Both ends of a sensor bar close with a 38×50 mm cap whose rim bottoms on the housing, and this part keeps hose-down water (IP65) and oil mist out of the joint. It lies in a recess 36.3×48.3 mm and 3.2 mm deep, centred in the cap; with x from the centreline and y back from the cap's front, four 2.9 mm screws pass at x ±15, y 14 and 45, outside the sealed room, while two stops 1.6 mm wide pass inside it at x ±12.8, y 24.6, and leads need the middle clear. The part also seals a window's end at y 2.6 to 4.6, which is flush with the housing at 20 °C but moves 0.27 mm out at 55 °C and 0.23 mm in at −10 °C; the yearly need is 20,000.

The hard part is the moving window, which the seal has to follow both ways. Silicone suits because it takes little permanent set. It is die cut from 4 mm sheet, since the shape is flat.

In the 3.2 mm recess, 4 mm gives 0.8/4 = 20% squeeze. On the window's end this becomes (0.8 + 0.27)/4 = 27% hot and (0.8 − 0.23)/4 = 14% cold. A 3.6 mm sheet would keep only (0.4 − 0.23)/3.6 = 5% in the cold.

The front web runs from y 0.9 to 6.5, so it covers the window's end with 1.9 mm to spare behind. The other webs are at least 4.1 mm wide, also between the screws and the sealed room. The screw cut-outs open to the outer edge, because closed holes would leave strips as thin as 1.4 mm, which tear easily. The 28 mm wide opening clears the stops by 0.4 mm a side.

CAD program (FreeCAD, mm):

```python
"""Gasket."""

import math

import FreeCAD as App
import Part
from FreeCAD import Vector

WIDTH = 38
DEPTH = 50
CORNER_R = 3
SCREW_X = 15
SCREW_YS = (14, 45)
CAP_RIM = 0.8
SCREW_HOLE = 3.4
GASKET_T = 4
GASKET_WEB = 4.1
GASKET_FRONT = 6.5


def short_arc(centre, radius, start, end):
    """The arc of less than half a turn from start to end."""
    middle = (start - centre) + (end - centre)
    middle.normalize()
    return Part.Arc(start, centre + middle * radius, end).toShape()


def screw_bays(radius):
    """Room round the cap screws: the front pair opens sideways, the rear pair to the corners."""
    reach = 6
    bays = []
    for side in (-1, 1):
        y = SCREW_YS[0]
        start = Vector(side * SCREW_X, y - radius, 0)
        end = Vector(side * SCREW_X, y + radius, 0)
        tip = Vector(side * (SCREW_X - radius), y, 0)
        outer = side * (SCREW_X + reach)
        sides = Part.makePolygon([end, Vector(outer, y + radius, 0), Vector(outer, y - radius, 0), start])
        bays.append(Part.Face(Part.Wire([Part.Arc(start, tip, end).toShape()] + sides.Edges)))

        y = SCREW_YS[1]
        start = Vector(side * SCREW_X, y - radius, 0)
        end = Vector(side * (SCREW_X - radius), y, 0)
        corner = short_arc(Vector(side * SCREW_X, y, 0), radius, start, end)
        sides = Part.makePolygon([
            end,
            Vector(side * (SCREW_X - radius), y + reach, 0),
            Vector(outer, y + reach, 0),
            Vector(outer, y - radius, 0),
            start,
        ])
        bays.append(Part.Face(Part.Wire([corner] + sides.Edges)))
    return bays


def inner_room(wall, front, boss_r):
    """Outline of the sealed room, which passes inside the four screws."""
    round_r = 1.6
    reach = boss_r + round_r  # from a screw to the centre of a rounded corner
    side_x = WIDTH / 2 - wall
    back = DEPTH - wall
    front_y, rear_y = SCREW_YS

    # centres of the rounded corners on the right, from front to back
    x = side_x - round_r
    dy = math.sqrt(reach**2 - (SCREW_X - x) ** 2)
    y1 = front + round_r
    x1 = SCREW_X - math.sqrt(reach**2 - (front_y - y1) ** 2)
    y4 = back - round_r
    x4 = SCREW_X - math.sqrt(reach**2 - (rear_y - y4) ** 2)

    # each with the point where it meets the straight wall, and its screw
    corners = [
        ((x1, y1), (x1, front), front_y),
        ((x, front_y + dy), (side_x, front_y + dy), front_y),
        ((x, rear_y - dy), (side_x, rear_y - dy), rear_y),
        ((x4, y4), (x4, back), rear_y),
    ]

    def side_edges(side):
        """The edges of one side, from front to back."""
        on_wall = []
        on_boss = []
        rounds = []
        for (cx, cy), (wx, wy), screw_y in corners:
            centre = Vector(side * cx, cy, 0)
            screw = Vector(side * SCREW_X, screw_y, 0)
            on_wall.append(Vector(side * wx, wy, 0))
            on_boss.append(screw + (centre - screw) * (boss_r / reach))
            rounds.append(short_arc(centre, round_r, on_wall[-1], on_boss[-1]))
        return [
            rounds[0],
            short_arc(Vector(side * SCREW_X, front_y, 0), boss_r, on_boss[0], on_boss[1]),
            rounds[1],
            Part.makeLine(on_wall[1], on_wall[2]),
            rounds[2],
            short_arc(Vector(side * SCREW_X, rear_y, 0), boss_r, on_boss[2], on_boss[3]),
            rounds[3],
        ]

    front_edge = Part.makeLine(Vector(-x1, front, 0), Vector(x1, front, 0))
    back_edge = Part.makeLine(Vector(x4, back, 0), Vector(-x4, back, 0))
    return Part.Face(Part.Wire([front_edge] + side_edges(1) + [back_edge] + side_edges(-1)[::-1]))


inset = CAP_RIM + 0.1
gasket = Part.makeBox(WIDTH - 2 * inset, DEPTH - 2 * inset, GASKET_T, Vector(inset - WIDTH / 2, inset, 0))
upright = [e for e in gasket.Edges if abs(e.Vertexes[0].Z - e.Vertexes[1].Z) > GASKET_T / 2]
gasket = gasket.makeFillet(CORNER_R - inset, upright)

openings = [inner_room(inset + GASKET_WEB, GASKET_FRONT, SCREW_HOLE / 2 + GASKET_WEB)]
openings += screw_bays(SCREW_HOLE / 2)
for opening in openings:
    gasket = gasket.cut(opening.extrude(Vector(0, 0, GASKET_T)))

result = gasket.removeSplitter()
Part.show(result)
```
